- Links a piston to three claws in a drain grab and carries air to the piston's front.
- Datum: head axis, z forward, claws open. It then moves 7.3 mm back.
- Piston: M8 x 1 thread, seat for a shoulder at z = -12, thread to z = -23; tightened to 5 N m. Air arrives inside it from behind and must leave between z = -9 and -12.
- Guide and seals: 10.1 mm bush, O-ring and wiper for a 10 mm rod, between z = -8.8 and 1.5.
- Claws: 5 mm forks, 120 degrees apart, pivoted at radius 22 mm and z = 8.5, reaching 16 mm inward. Each rides on a 3 m6 x 12 dowel at radius 8 mm, z = 12.9, and goes on and off outward.
- Room for the head: 36.5 mm cavity, roof at z = 18.
- At most 310 N per claw at the highest air pressure, shared evenly. Sewage reaches the head.
- 300 per year.

A sealing rod that is washed by sewage calls for 316. Shank and stud are turned in one chucking, finely finished for the seals; then the head is milled and drilled.

The head is 25 mm across and 6.4 mm thick, with three arms 12 mm wide. A 5.8 mm slot in each takes the fork and leaves 3.1 mm of cheek on either side to hold the dowel. The holes are 2.98 mm, which is 0.02 to 0.03 mm tight on an m6 dowel: a heavy press, so the dowels go in greased, with a spacer in the slot to keep the cheeks from bending. The slots flare at 45 degrees, so an incoming claw turns the stem into line.

A 2.4 mm drilling runs up through the stud and meets a 2 mm cross hole at z = -10.2, in a neck of 9.6 mm that lies clear of the O-ring. The weakest section is the thread relief: 6.6 mm outside and 2.4 mm inside leave 30 mm². At 5 N m it carries about 3.1 kN, or 105 MPa in tension.

The model, in build123d:

```python
"""Stem."""

import math
from build123d import *

CLAW_COUNT = 3
CLAW_ANGLES = [k * 360 / CLAW_COUNT for k in range(CLAW_COUNT)]
EDGE = 0.3  # broken edges
M8_D = 8
M8_PITCH = 1
PIVOT_R, PIVOT_Z = 22, 8.5
STEM_D = 10
STEM_SHOULDER = -12
TUBE_BORE = 2.4
HEEL_ARM = 14  # from the pivot to the line on which the drive pin travels
HEEL_ANGLE = 17.5  # the fork leans forward so far with the claws open
PIN_L = 12
PIN_HOLE_D = 2.98
PIN_R = PIVOT_R - HEEL_ARM
PIN_Z = PIVOT_Z + HEEL_ARM * math.tan(math.radians(HEEL_ANGLE))
STEM_HEAD_D, STEM_HEAD_T = 25, 6.4
STEM_ARM_ROOT = 3  # radius between two arms
STEM_SLOT_W, STEM_SLOT_R, STEM_SLOT_CORNER = 5.8, 4.5, 1.5  # deep enough for the forks' prongs to clear the round corners
STEM_SLOT_RUNOUT = 0.2  # the slots run on so far into the shank, where the wiper doesn't reach
STEM_FLARE_R, STEM_FLARE_L = 10.6, 2  # each slot opens at 45 degrees, so that a claw's heel turns the stem into line
STEM_NECK_D, STEM_NECK_Z, STEM_LEAD_L = 9.6, -9.2, 0.7  # the air holes lie clear of the seal
STEM_END, STEM_RELIEF_D, STEM_RELIEF_L = -21, 6.6, 2  # 30 mm2 at the relief, which yields at 8 N m
AIR_HOLE_D, AIR_HOLE_Z, STEM_DRILL_END = 2, -10.2, -8.5
BOTTOM = (Align.CENTER, Align.CENTER, Align.MIN)


def half_section(points):
    """The half section of a turned piece, from points (diameter, z)."""
    with BuildSketch(Plane.XZ) as section:
        Polygon(*[(d / 2, z) for d, z in points], align=None)
    return section.sketch


def drill_point(d):
    """Length of a 140 degree drill's point."""
    return d / 2 / math.tan(math.radians(70))


def blind_hole(d, depth):
    """A drilled hole from z = 0 down, with the drill's point."""
    with BuildPart() as hole:
        revolve(half_section([(0, 0), (d, 0), (d, -depth), (0, -depth - drill_point(d))]), Axis.Z)
    return hole.part


def groove(d, outside, z, w):
    """The half section of a groove that begins at z."""
    return half_section([(d, z), (outside, z), (outside, z + w), (d, z + w)])


def stem_slots():
    with BuildSketch() as slots:
        with PolarLocations(STEM_SLOT_R, CLAW_COUNT):
            RectangleRounded(STEM_HEAD_D, STEM_SLOT_W, STEM_SLOT_CORNER, align=(Align.MIN, Align.CENTER))
    return slots.sketch


def stem_head_outline():
    """Three arms with flat cheeks, each slotted for a claw's fork."""
    with BuildSketch() as head:
        with PolarLocations(0, CLAW_COUNT):
            Rectangle(STEM_HEAD_D, PIN_L, align=(Align.MIN, Align.CENTER))
        fillet(head.vertices().sort_by_distance((0, 0, 0))[:CLAW_COUNT], STEM_ARM_ROOT)
        Circle(STEM_HEAD_D / 2, mode=Mode.INTERSECT)
        add(stem_slots(), mode=Mode.SUBTRACT)
        with PolarLocations(STEM_FLARE_R + STEM_FLARE_L / 2, CLAW_COUNT):
            Trapezoid(STEM_SLOT_W + 2 * STEM_FLARE_L, STEM_FLARE_L, 45, rotation=90, mode=Mode.SUBTRACT)
    return head.sketch


def pin_place(angle):
    """The mouth of a drive pin's hole; z runs into it."""
    return Rot(0, 0, angle) * Pos(PIN_R, PIN_L / 2, PIN_Z) * Rot(90, 0, 0)


head_back = PIN_Z - STEM_HEAD_T / 2
with BuildPart() as stem:
    with BuildSketch(Plane.XY.offset(head_back)):
        add(stem_head_outline())
    extrude(amount=STEM_HEAD_T)
    revolve(half_section([(0, head_back), (STEM_D, head_back), (STEM_D, STEM_NECK_Z + STEM_LEAD_L), (STEM_NECK_D, STEM_NECK_Z), (STEM_NECK_D, STEM_SHOULDER),
                          (M8_D, STEM_SHOULDER), (M8_D, STEM_END + M8_PITCH * 0.7), (M8_D - M8_PITCH * 1.4, STEM_END), (0, STEM_END)]), Axis.Z)
    revolve(groove(STEM_RELIEF_D, STEM_D, STEM_SHOULDER - STEM_RELIEF_L, STEM_RELIEF_L), Axis.Z, mode=Mode.SUBTRACT)
    with BuildSketch(Plane.XY.offset(head_back)):
        add(stem_slots())
    extrude(amount=-STEM_SLOT_RUNOUT, mode=Mode.SUBTRACT)
    # the air's way through the stud and out in front of the piston
    with Locations(Pos(0, 0, STEM_END) * Rot(180, 0, 0)):
        add(blind_hole(TUBE_BORE, STEM_DRILL_END - STEM_END), mode=Mode.SUBTRACT)
    with Locations(Pos(0, 0, AIR_HOLE_Z) * Rot(0, 90, 0)):
        Cylinder(AIR_HOLE_D / 2, STEM_D, mode=Mode.SUBTRACT)
    with Locations(*[pin_place(a) for a in CLAW_ANGLES]):
        Cylinder(PIN_HOLE_D / 2, PIN_L, align=BOTTOM, mode=Mode.SUBTRACT)
        Cone(PIN_HOLE_D / 2 + EDGE, PIN_HOLE_D / 2, EDGE, align=BOTTOM, mode=Mode.SUBTRACT)

result = stem.part
```
